- Job: tells two inductive switches that an axis is near the end of its travel.
- Datum: x = 0 is where the switches stand when the buffer is met; they travel toward +x.
- Switches: 12 mm in diameter, range 4 mm, on tracks at y = 20 (slow down) and y = -20 (final limit). Their faces pass 7 mm above the surface that the part lies on.
- Braking needs 130 mm from the first signal, then 10 mm from the second. The buffers are up to 42 mm long, and both signals must last while one is squeezed.
- Held by two M6 screws at x = -140 and 20, y = 0, heads 10.5 wide and 3.3 high. The fitter must be able to shift the signals by 5 mm.
- 600 a year, in wood dust.

Two signals that must keep their distance belong on one piece: a stepped flat of 5 mm steel, cut by laser and zinc plated. It leaves the switches a gap of 2 mm, half their range.

The slow-down edge starts at x = -170 and the limit edge at -25. That gives 145 mm where 130 are needed, then 25 where 10 are needed. Both run on to +45, past anything a 42 mm buffer can give.

Each track is covered out to 29 mm, 3 mm beyond the switch. Before the step, the plate ends at y = -9, 5 mm clear of the limit switch's edge.

The screws sit on the middle line because their heads are higher than the gap; there they pass about 9 mm beside the switches. Slots 20 mm long let the dog move 7 mm either way, and both braking distances still hold.

The part in build123d (millimetres):

```python
"""Dog."""

from functools import cache
from build123d import *

CLEAR = {4: 4.5, 5: 5.5, 6: 6.6, 8: 9, 10: 11, 16: 17.5}  # ISO 273
DOG_SLOW, DOG_LIMIT, DOG_PAST = 170, 25, 45  # before, before and after the buffer is met
DOG_T, DOG_W, DOG_SPINE, DOG_SLOT, DOG_SCREWS = 5, 58, 9, 20, [(-140, 0), (20, 0)]


@cache
def make_dog():
    """The switches travel toward +x, and stand over x = 0 when the buffer is met."""
    w = DOG_W / 2
    with BuildPart() as dog:
        with BuildSketch() as outline:
            Polygon((-DOG_SLOW, -DOG_SPINE), (-DOG_LIMIT, -DOG_SPINE), (-DOG_LIMIT, -w), (DOG_PAST, -w), (DOG_PAST, w), (-DOG_SLOW, w), align=None)
            fillet(outline.vertices(), 2)
            with Locations(*DOG_SCREWS):
                SlotOverall(DOG_SLOT, CLEAR[6], mode=Mode.SUBTRACT)
        extrude(amount=DOG_T)
    return dog.part


result = make_dog()
```
